- Holds a vernier ring in place on a dividing head, and is slackened with two fingers when the ring is set to zero.
- Ring: 90 mm outside, 50 mm bore, 10 mm wide. A radial M5 thread runs through its 20 mm wall at mid-width.
- Inside the ring is a steel spigot 49.9 mm across, on which the screw presses.
- A collar of the same 90 mm diameter turns 0.3 mm beside the ring. The screw must not reach over it.
- The handwheel next to them has a radius of 60 mm. The screw must stay within this, measured from the ring's axis.
- Load: finger tightening only, among chips and coolant.
- Quantity: 600 a year.

The screw has to pass through 20 mm of ring and press on the spigot. It measures 22 mm under the head, so about 2 mm stay open above the ring and the tip clamps, not the head.

The tip is a plain 3.5 mm for its first 3 mm. That is less than the 4.1 mm core of the M5 thread, so a tip spread by use still unscrews.

The head is 9 mm across. It stays within the ring's 10 mm width, 0.8 mm clear of the turning collar. It is 11 mm tall and knurled for two fingers, and ends 58 mm from the axis, inside the handwheel's 60 mm.

With only finger load, free-cutting steel is strong enough. The screw is turned, knurled and threaded from bar, then blackened.

The model, in FreeCAD:

```python
"""Thumb screw. z runs outward from the tip, which rests on the spigot 24.95 mm from the ring's axis. The head's knurl is not drawn."""

import FreeCAD as App
import Part
from FreeCAD import Vector

EDGE = 0.5
COARSE = {4: 0.7, 5: 0.8, 6: 1, 8: 1.25, 10: 1.5, 12: 1.75}


def steps(z, *lands, edge=EDGE):
    """The outline (r, z) of a shaft from z upward, edges broken. A land is (d, end) or a cone (d, d, end)."""
    corners = [Vector(0, 0, z)]
    for *d, end in lands:
        for p in (Vector(d[0] / 2, 0, z), Vector(d[-1] / 2, 0, end)):
            if p != corners[-1]:
                corners.append(p)
        z = end
    corners.append(Vector(0, 0, z))
    outline = [corners[0]]
    for a, b, c in zip(corners, corners[1:], corners[2:]):
        u, v = (b - a).normalize(), (c - b).normalize()
        outline += [b - u * edge, b + v * edge] if u.cross(v).y < -0.9 else [b]
    outline.append(corners[-1])
    return [(p.x, p.z) for p in outline]


THUMB_L = 22
THUMB_SCREW = steps(0, (3.5, 3), (3.5, 5, 3.75), (5, THUMB_L), (9, 33))


def turned(outline):
    points = [Vector(r, 0, z) for r, z in outline]
    half = Part.Face(Part.makePolygon(points + points[:1]))
    return half.revolve(Vector(0, 0, 0), Vector(0, 0, 1), 360)


def groove(d, z0, z1):
    return turned([(d / 2, z0), (d, z0), (d, z1), (d / 2, z1)])


def relief(d, z):
    """The groove in which a thread ends at the shoulder z."""
    pitch = COARSE[d]
    return round(d - 1.4 * pitch, 1), z - 2 * pitch, z


part = turned(THUMB_SCREW)
part = part.cut(groove(*relief(5, THUMB_L)))

result = part.removeSplitter()
Part.show(result)
```
